This deck separates a servo's motor from its gears and locates both. 100,000 a year; dry, greased interior. Datum: motor face z = 0, mid-case x = y = 0, in mm.

- Case: 40.5 × 20.2. Band below has a 39.4 × 19.1 rebate, 0.8 deep. Cover above meets at z 6.3, 18 wide inside.
- Case screws: 2 diameter, at (±17.75, ±7.75).
- Motor, x -10.25: 17 diameter, boss 5 × 1, M1.6 screws at y ±5.5, pinion 3.54 diameter up to z 3.5.
- Gear 1, x -1.25: 15.7 diameter, z 2.1 to 3.3, meshing with that pinion. Its pin's bush is 4.4 × 1.5 with a 5 × 0.2 flange at its top, z 2.0.
- Gear 2, x -10.25: turns on a fixed 2 mm pin; 7.8 bore, z 3.8 to 7.5.
- Output, x 10: bearing bore 6, width 3, from z 3.8, loaded with 265 N; 14.2 hub around it.
- Sensor, x 10: boss 5 × 1.1, shaft 3; 1.7 screws at y ±6.7, lugs seated at z -3.7.

Gear 2 must turn around a pin directly above the motor pinion. A hollow tower, 7.2 mm across, therefore covers the pinion and holds the pin 2.6 mm deep, with 0.3 mm clearance to the gear's bore. A window on one side lets gear 1 reach the pinion.

So many seats in one piece suit injection moulding at 100,000 a year. PA6-GF30 gives the stiffness, with walls of 1.15 mm (2 mm where they carry the lips), a floor of 1.3 mm and drafted sides.

The output bearing sits on a hollow pedestal through which the sensor shaft passes. Gear 1 cuts into the pedestal's circle, so that side is scooped out. To carry 265 N, five radial ribs and an arc rib, 1.2 mm thick and 2.1 mm high, tie the pedestal to the walls and corner posts. They end 0.4 mm below the turning hub. A spigot below locates the band, and raised lips locate the cover.

The model, in FreeCAD:

```python
"""Gear deck, drawn at its height in the servo: the motor face, the brief's z = 0, is at z = 21.8 here."""

import math
import FreeCAD as App
import Part
from FreeCAD import Vector


class Gear:
    def __init__(self, module, teeth, shift):
        self.module, self.teeth, self.shift = module, teeth, shift


LENGTH, WIDTH, CORNER_R = 40.5, 20.2, 0.4
DECK_Z = 21.8
COVER_Z = 28.1
DRAFT = 0.6
WALL, ROOT_R = 1.2, 0.3  # thickness of the ribs, and the radius where walls meet the floor
SCREW_X = 17.75
SCREW_Y = 7.75
SCREW_HOLE = 2.2
POST_R = 2.1  # corner posts round the case screws
RIM, REBATE, REBATE_R, SPIGOT_PLAY, SPIGOT_T = 0.55, 0.8, 1.25, 0.1, 0.65  # stepped joints at both ends of the band
JOINT_WALL = RIM + SPIGOT_PLAY + SPIGOT_T
RIB_T = 1
MOTOR_PINION, FIRST_WHEEL = Gear(0.3, 9, 0.4), Gear(0.3, 51, -0.4)
THIRD_PINION, OUTPUT_WHEEL = Gear(0.5, 12, 0.3), Gear(0.5, 33, -0.3)
OUTPUT_X = 10
CENTRE_X = OUTPUT_X - THIRD_PINION.module * (THIRD_PINION.teeth + OUTPUT_WHEEL.teeth) / 2
MOTOR_X = CENTRE_X - MOTOR_PINION.module * (MOTOR_PINION.teeth + FIRST_WHEEL.teeth) / 2
PIN_D = 2
END_PLAY, FACE_GAP = 0.1, 0.5  # at each thrust face, and between gears that overlap; with both at the ends of their float 0.2 or more is left
PRESS = 0.04
SHORT_PIN_L = 9.5
BUSH_D = 4.4
BUSH_L = 1.5
FLANGE_T = 0.2
BUSH_SEAT = BUSH_D - PRESS
LOWER_BUSH_Z = 23.8
FIRST_STUB_L = 1.2
SECOND_STUB_L = 2
SECOND_WHEEL_T = 1.3
OUTPUT_T = 3.9
FIRST_Z = LOWER_BUSH_Z + END_PLAY
SECOND_Z = FIRST_Z + FIRST_STUB_L + FACE_GAP
THIRD_Z = SECOND_Z + SECOND_WHEEL_T + FACE_GAP
THIRD_WHEEL_Z = THIRD_Z + OUTPUT_T + FACE_GAP
CUP_H = THIRD_WHEEL_Z - FACE_GAP - SECOND_Z
SECOND_PINION_Z = SECOND_Z + CUP_H - SECOND_STUB_L
BEARING_BORE, BEARING_WIDTH = 6, 3
OUTPUT_Z = SECOND_Z
FLOOR_Z, DECK_WALL, LIP, DECK_LIP_H = 23.1, 1.15, 0.85, 0.8
DECK_LIPS = (-15.6, 4.5), (14, 15.6)  # from and to along X; the output gear stands in the gap
TOWER_D, TOWER_ROOM_Z, TOWER_Z, PIN_BOSS_D = 7.2, SECOND_Z, 26.6, 3.8
WINDOW_R, SLIDE_IN = 8.15, 0.81  # room for the first wheel, which slides under the pin boss into mesh
BUSH_BOSS_D, PEDESTAL_D = 6.6, 7.7
ARC_RIB_X, ARC_RIB_R, POT_ROOM_X = -4, 11.6, 1.2
BRACES, BRACE_Z = 5, OUTPUT_Z - 0.4  # with the arc rib they hold the pedestal upright, and end under the output gear's hub
MOTOR_D = 17
MOTOR_BOSS_D = 5
MOTOR_SCREW_Y = 5.5
MOTOR_SCREW_HOLE = 1.8
POT_H = 4.5
POT_BUSH_D = 5
POT_BUSH_H = 1.1
POT_LUG_T = 0.8
POT_SHAFT_D = 3
POT_SCREW_Y = 6.7
POT_SCREW_L = 4.5
POT_PILOT = 1.35
POT_BOSS_D = 3.6
CORNERS = [(sx, sy) for sx in (-1, 1) for sy in (-1, 1)]
SCREWS = [(sx * SCREW_X, sy * SCREW_Y) for sx, sy in CORNERS]
MOTOR_SCREWS = [(MOTOR_X, s * MOTOR_SCREW_Y) for s in (-1, 1)]
POT_SCREWS = [(OUTPUT_X, s * POT_SCREW_Y) for s in (-1, 1)]


def profile(plan, z, inset=0.0):
    """The wire at height z round a plan, drawn in by inset.

    A plan lists its corners (x, y, radius) counterclockwise; all of them are square."""
    points = [Vector(x, y, z) for x, y, _ in plan]
    bends = []
    for i, (_, _, radius) in enumerate(plan):
        a = (points[i] - points[i - 1]).normalize()
        b = (points[(i + 1) % len(points)] - points[i]).normalize()
        turn = a.cross(b).z  # 1 at an outer corner, -1 at an inner one
        corner = points[i] + (b - a) * (turn * inset)
        r = radius - turn * inset if radius else 0.0
        start, end = corner - a * r, corner + b * r
        middle = start + b * r + (a - b) * (r / math.sqrt(2))
        bends.append((start, middle, end, r))
    edges = []
    for i, (start, middle, end, r) in enumerate(bends):
        previous = bends[i - 1][2]
        if (start - previous).Length > 1e-6:
            edges.append(Part.LineSegment(previous, start).toShape())
        if r:
            edges.append(Part.Arc(start, middle, end).toShape())
    return Part.Wire(edges)


def drafted(plan, z, height, angle=DRAFT):
    """A prism on the plan, its walls leaning in by angle."""
    inset = abs(height) * math.tan(math.radians(angle))
    return Part.makeLoft([profile(plan, z), profile(plan, z + height, inset)], True, True)


def pocket(plan, z, depth):
    """A drafted hollow, going down from z, with the edges of its floor rounded."""
    hollow = drafted(plan, z, -depth)
    return hollow.makeFillet(ROOT_R, [e for e in hollow.Edges if abs(e.CenterOfMass.z - (z - depth)) < 1e-4])


def rectangle(x0, x1, y0, y1, radius=0):
    return [(x0, y0, radius), (x1, y0, radius), (x1, y1, radius), (x0, y1, radius)]


def outline(inset=0.0, radius=CORNER_R):
    """The case's plan, drawn in by inset all round."""
    x, y = LENGTH / 2 - inset, WIDTH / 2 - inset
    return rectangle(-x, x, -y, y, radius)


def room_end(wall):
    """The +X end of the plan of the room inside a wall and the corner posts."""
    x, y = LENGTH / 2 - wall, WIDTH / 2 - wall
    post_x, post_y = SCREW_X - POST_R, SCREW_Y - POST_R
    r = 1.5 * ROOT_R
    return [(post_x, -y, r), (post_x, -post_y, POST_R), (x, -post_y, r),
            (x, post_y, r), (post_x, post_y, POST_R), (post_x, y, r)]


def disc(z, d, place, height):
    """A cylinder from z, up or down."""
    return Part.makeCylinder(d / 2, abs(height), Vector(place[0], place[1], z), Vector(0, 0, height))


def cone(z, d, place, height, angle=DRAFT):
    """A round prism from z, up or down, its wall leaning in by angle."""
    end_r = d / 2 - abs(height) * math.tan(math.radians(angle))
    return Part.makeCone(d / 2, end_r, abs(height), Vector(place[0], place[1], z), Vector(0, 0, height))


def tip_d(gear):
    return gear.module * (gear.teeth + 2 + 2 * gear.shift)


spigot_z, lip_y = DECK_Z - REBATE, WIDTH / 2 - DECK_WALL - LIP / 2
centre, motor, output = (CENTRE_X, 0), (MOTOR_X, 0), (OUTPUT_X, 0)
boss_z, lug_z = LOWER_BUSH_Z - FLANGE_T, DECK_Z - POT_H + POT_LUG_T

# the tray is narrower between the lips, and reaches the wall in the gap
tray_end = room_end(DECK_WALL)
tray_h = COVER_Z - FLOOR_Z
tray = pocket(tray_end + [(-x, -y, r) for x, y, r in tray_end], COVER_Z, tray_h)
between_lips = pocket(rectangle(-LENGTH / 2, LENGTH / 2, LIP / 2 - lip_y, lip_y - LIP / 2), COVER_Z, tray_h)
gap = pocket(rectangle(DECK_LIPS[0][1], DECK_LIPS[1][0], -WIDTH / 2, WIDTH / 2), COVER_Z, tray_h)
tray = tray.common(between_lips.fuse(gap))

lips = []  # they locate the gear cover
lip_r = (LIP - 0.02) / 2
for x0, x1 in DECK_LIPS:
    for y in (-lip_y, lip_y):
        lips.append(drafted(rectangle(x0, x1, y - lip_r, y + lip_r, lip_r), COVER_Z, DECK_LIP_H, 2))

pot_y = WIDTH / 2 - JOINT_WALL
pot_room = drafted(room_end(JOINT_WALL) + [(POT_ROOM_X, pot_y, 0), (POT_ROOM_X, -pot_y, 0)], spigot_z, REBATE, 2)

rib_h = BRACE_Z - FLOOR_Z
arc_rib = disc(FLOOR_Z, 2 * (ARC_RIB_R + WALL), (ARC_RIB_X, 0), rib_h)
arc_rib = arc_rib.cut(disc(FLOOR_Z, 2 * ARC_RIB_R, (ARC_RIB_X, 0), rib_h))
rib_w = WIDTH - DECK_WALL
arc_rib = arc_rib.common(Part.makeBox(LENGTH, rib_w, rib_h, Vector(0, -rib_w / 2, FLOOR_Z)))

braces = []  # from the pedestal to the walls and the corner posts
brace_wall = DECK_WALL - 2 * ROOT_R
inside = Part.makeBox(LENGTH - 2 * brace_wall, WIDTH - 2 * brace_wall, rib_h + 2,
                      Vector(brace_wall - LENGTH / 2, brace_wall - WIDTH / 2, FLOOR_Z - 1))
brace = drafted(rectangle(BEARING_BORE / 2, WIDTH, -WALL / 2, WALL / 2), FLOOR_Z, rib_h)
for i in range(BRACES):
    turned = brace.rotated(Vector(0, 0, 0), Vector(0, 0, 1), -90 + i * 180 / (BRACES - 1))
    braces.append(turned.translated(Vector(OUTPUT_X, 0, 0)).common(inside))

# over the motor's pinion, open toward the first wheel
tower = cone(FLOOR_Z, TOWER_D, motor, TOWER_Z - FLOOR_Z, 1)
tower = tower.cut(cone(FLOOR_Z, 2 * WINDOW_R, centre, TOWER_Z - FLOOR_Z, -1))
tower = tower.fuse(cone(TOWER_ROOM_Z, PIN_BOSS_D, motor, SECOND_PINION_Z - END_PLAY - TOWER_ROOM_Z, 1))

# carries the lower bearing's inner ring; the side toward the first wheel is hollowed to let it in
journal_h = BEARING_WIDTH - 0.1
journal = disc(OUTPUT_Z, BEARING_BORE - 0.01, output, journal_h)
journal = journal.makeChamfer(0.3, [e for e in journal.Edges if abs(e.CenterOfMass.z - OUTPUT_Z - journal_h) < 1e-4])
pedestal = cone(FLOOR_Z, PEDESTAL_D, output, OUTPUT_Z - FLOOR_Z, 1).fuse(journal)
pedestal = pedestal.cut(cone(boss_z, tip_d(FIRST_WHEEL) + 0.18, (CENTRE_X + SLIDE_IN, 0), OUTPUT_Z + BEARING_WIDTH - boss_z, -DRAFT))

deck = drafted(outline(), DECK_Z, COVER_Z - DECK_Z)
deck = deck.fuse(drafted(outline(RIM + SPIGOT_PLAY, REBATE_R), DECK_Z, -REBATE, 5))
deck = deck.cut(tray)
deck = deck.cut([pot_room, cone(spigot_z, MOTOR_D + 0.2, motor, REBATE, 2)])

added = lips + [arc_rib] + braces + [tower, pedestal]
added.append(cone(FLOOR_Z, BUSH_BOSS_D, centre, boss_z - FLOOR_Z, 5))
added += [cone(DECK_Z, POT_BOSS_D, place, lug_z - DECK_Z, 1) for place in POT_SCREWS]
added += [Part.makeBox(2 * RIB_T, 1.2, REBATE, Vector(OUTPUT_X - RIB_T, s * lip_y - 0.6, spigot_z)) for s in (-1, 1)]
deck = deck.fuse(added).removeSplitter()

holes = [disc(lug_z, POT_PILOT, place, POT_SCREW_L - POT_LUG_T + 0.6) for place in POT_SCREWS]
holes.append(cone(DECK_Z, MOTOR_BOSS_D + 0.06, motor, TOWER_ROOM_Z - DECK_Z))
holes += [disc(DECK_Z, MOTOR_SCREW_HOLE, place, FLOOR_Z - DECK_Z) for place in MOTOR_SCREWS]
holes.append(disc(TOWER_Z, PIN_D, motor, SHORT_PIN_L))
holes.append(disc(LOWER_BUSH_Z, BUSH_SEAT, centre, -BUSH_L))
holes.append(disc(DECK_Z, POT_BUSH_D + 0.06, output, POT_BUSH_H + 0.1))
holes.append(cone(DECK_Z, POT_BUSH_D + 0.6, output, 0.3, 45))  # lead-in
holes.append(cone(DECK_Z, POT_SHAFT_D + 0.3, output, COVER_Z + 1 - DECK_Z, 0.5))
holes += [disc(spigot_z, SCREW_HOLE, place, COVER_Z - spigot_z) for place in SCREWS]
# chamfers at the rims of the bush seat and the pin hole
holes.append(cone(boss_z, BUSH_SEAT + 2 * 0.15, centre, -0.15, 45))
holes.append(cone(SECOND_PINION_Z - END_PLAY, PIN_D + 2 * 0.15, motor, -0.15, 45))
for hole in holes:
    deck = deck.cut(hole)

result = deck.removeSplitter()
Part.show(result)
```
